Insulation between the coils and the iron at the front end of a stepper motor's stator. Heights are from the stack's face.

- Stack 34 mm high, eight poles 45° apart. Pole necks 5.4 mm wide; slots run from 19.5 to 25 mm from the axis, measured along the pole, with outer corners 7.8 mm off its centreline
- A second insulator reaches 16.8 mm in from the far end
- Each pole takes 22 turns of 0.76 mm wire, wound in place by a 1.5 mm needle that enters each slot from the bore; the coil ends rise 4.9 mm and must not spill inward or outward
- The end cap leaves a ring-shaped room, 36 to 53.4 mm across and 6 mm deep, its walls closing in by 2°
- Supply usually 36 V, at most 50 V; the winding may reach 120 °C
- 30,000 a year

One moulding covers all eight poles, so a single push insulates this end of the stack. It is PA6, in a heat-stabilised grade for 120 °C; ageing at that heat is still to be tested.

Liners 0.8 mm thick line the slots, with 0.05 mm of play to the iron. They reach 16.8 mm deep, which leaves 0.4 mm at mid-stack so that the two insulators can't butt before they seat. Draft is only 0.5°, because over that length even this leans the wall 0.15 mm towards the wire.

Above the stack, a lip at each pole's inner end and a round rim outside hold the coil between them. Both are 5.6 mm high: 0.7 mm above the wire and 0.4 mm short of the cap's floor. The rim is 52.4 mm across. The liners and lips are open towards the bore for the needle, by 2.8 mm at the top and 2.4 mm at mid-stack.

CAD program (CadQuery, mm):

```python
"""Front insulator."""

import math
import cadquery as cq

FINE_DRAFT = 0.5
POLES = 8
HALF_POLE = 180 / POLES
NECK_W = 5.4
SHOE_AT = 19.5
YOKE_AT = 25
YOKE_SIDE = 7.8
LINER_T, LINER_PLAY, LINER_L, LINER_MOUTH = 0.8, 0.05, 16.8, 2.8
RIM_D = 52.4
RIM_T = 0.85
FRONT_RIM_H = 5.6


def lean(height, degrees):
    return height * math.tan(math.radians(degrees))


def turned(point, degrees):
    c, s = math.cos(math.radians(degrees)), math.sin(math.radians(degrees))
    return (point[0] * c - point[1] * s, point[0] * s + point[1] * c)


def drafted(sketch, start, end):
    """The sketch extruded from one height to another, narrowing by the draft."""
    return sketch.extrude(end - start, taper=FINE_DRAFT).translate((0, 0, start))


def between_poles(body):
    return cq.Workplane("XY").polarArray(0, HALF_POLE, 360, POLES).eachpoint(body.val())


def pole_shoes(inset=0.0):
    corner = ((SHOE_AT + inset) / math.cos(math.radians(HALF_POLE)), 0)
    octagon = [turned(corner, (2 * i + 1) * HALF_POLE) for i in range(POLES)]
    return cq.Workplane("XY").polyline(octagon).close()


def needle_way():
    """The winding needle passes here, between an insulator's lips."""
    length = LINER_MOUTH + 1
    return cq.Workplane("XY").center(SHOE_AT + length / 2, 0).rect(length, LINER_MOUTH)


def slot_corners(inset=0.0):
    """One winding slot, lying about +X between two poles."""
    neck, shoe, yoke = NECK_W / 2 + inset, SHOE_AT + inset, YOKE_AT - inset
    side = [turned(p, -HALF_POLE) for p in ((shoe, neck), (yoke, neck), (yoke, YOKE_SIDE - lean(inset, HALF_POLE / 2)))]
    return [(shoe / math.cos(math.radians(HALF_POLE)), 0), *side, *[(x, -y) for x, y in reversed(side)]]


def slot(inset=0.0):
    return cq.Workplane("XY").polyline(slot_corners(inset)).close()


height = FRONT_RIM_H

wall = LINER_PLAY + LINER_T
rim = cq.Workplane("XY").circle(RIM_D / 2).extrude(height, taper=FINE_DRAFT)
hollow = (
    cq.Workplane("XY")
    .workplane(offset=LINER_T)
    .circle(RIM_D / 2 - RIM_T)
    .extrude(height, taper=-FINE_DRAFT)
)

result = (
    rim.cut(hollow)
    .union(drafted(pole_shoes(wall), LINER_T, height))
    .union(between_poles(drafted(slot(LINER_PLAY), 0, -LINER_L)))
    .cut(between_poles(drafted(slot(wall), LINER_T, -LINER_L)))
    .cut(drafted(pole_shoes(), height, 0))
    .cut(between_poles(drafted(needle_way(), height, -LINER_L)))
)
```
